The foam float of a 7.3 kg underwater vehicle has two round recesses in its flat top. When a gauge hangs underneath, the crew lays the vehicle upside down on a steel deck, and the bare foam would scuff there. Design the piece that fills a recess and takes the rubbing.

The recess is 4 mm deep, 52.2 mm across at its floor and about 52.5 mm at the top. At its narrowest, the flat surface round it is about 2 mm wide. One piece may have to carry the whole weight, 72 N. It must not catch on ropes, trap air or come loose in salt water and sun. We need 600 a year.

A plain solid disc does this, 52 mm across and 5.5 mm thick. It stands 1.5 mm proud of the foam, so that here the deck touches plastic first. Its top edge has a 0.8 mm chamfer that lets ropes slide over.

With the whole 72 N on one disc, the foam under it sees 72/2,120 = 0.03 MPa, which is next to nothing.

The recess leaves 0.1 mm all round at the floor and a little more above, which is room for adhesive. A 0.5 mm chamfer on the bottom edge helps the disc in and gives surplus adhesive somewhere to go. Being solid and bonded over its whole face, it holds no air that would upset the trim.

PVC bonds well and stands sea water. Turning from bar needs no tool, and the shape has nothing that would ask for one.

CAD program (FreeCAD, mm):

```python
"""Float cap."""

import FreeCAD as App
import Part
from FreeCAD import Vector

CAP_D = 52
CAP_IN = 4

height = CAP_IN + 1.5

cap = Part.makeCylinder(CAP_D / 2, height)

bottom = [e for e in cap.Edges if e.CenterOfMass.z < 0.01]
cap = cap.makeChamfer(0.5, bottom)

top = [e for e in cap.Edges if e.CenterOfMass.z > height - 0.01]
cap = cap.makeChamfer(0.8, top)

result = cap
Part.show(result)
```
